- The stop button on top of a robot that works in public: anyone may press it, in any weather. It must be green and can't be allowed to come out.
- Datum: top face of the ring round it, on the button's axis; depths run downward.
- Ring: bore 38.2 mm at the top and 38.4 at the foot, 3.5 deep. Below it is a 45 mm hole.
- Foam seal in the ring's underside, from radius 20.1 outward, standing 0.5 proud; the raised button should press on it.
- Spring: 22 outside, 20 long when free, 1.3 N/mm, standing on a deck at depth 15. About 10 N is wanted with the button up.
- Switch plunger: 5 across, on the axis, tip at depth 5.
- Two stops at depth 7.5, centred 19 from the axis, 3 wide and 8 long. Travel is 2.5 mm.
- 300 a year.

A cap with a flange does all the jobs. The cap is 37.6 mm across at its foot, which leaves 0.4 mm all round in the ring, and its top lies flush with the ring. The 43.8 mm flange is wider than the bore, so the button is captive. The spring presses the flange against the foam and shuts the gap to rain while the button is up.

The top is 2.5 mm thick. Its underside, at depth 2.5, leaves the spring 12.5 mm long, which gives 7.5 × 1.3 = 10 N. A central peg, 4 mm at its tip, ends at depth 5 and just meets the switch plunger. The rim's foot is at the same depth, so it lands on the two stops after 2.5 mm.

ASA keeps its colour outdoors, and it is moulded in green rather than painted. The gate is on the flange, where nobody sees it.

The model, in CadQuery:

```python
"""Button. z is the height above the ground: the ring's top face, from which the brief's depths run down, is at z = 214."""

from math import radians, tan
import cadquery as cq

WALL = 2.5
DRAFT = 1.0
SLOPE = tan(radians(DRAFT))
DISC_TOP = 210.5
RING_TOP = 214
BUTTON_D = 38
BUTTON_WAY_D = 45
BUTTON_FOOT_Z = 209

r, flange, under = BUTTON_D / 2 - 0.2, BUTTON_WAY_D / 2 - 0.6, RING_TOP - WALL
button = (
    cq.Workplane("XZ")
    .polyline([
        (0, RING_TOP),
        (r - 0.1, RING_TOP),
        (r, DISC_TOP),
        (flange, DISC_TOP),
        (flange, BUTTON_FOOT_Z),
        (r - 2, BUTTON_FOOT_Z),
        (r - 2.1, under),
        (2 + (under - BUTTON_FOOT_Z) * SLOPE, under),  # presses the stop switch
        (2, BUTTON_FOOT_Z),
        (0, BUTTON_FOOT_Z),
    ])
    .close()
    .revolve(360, (0, 0, 0), (0, 1, 0))
    .faces(">Z")
    .edges()
    .fillet(0.5)
)

result = button
```
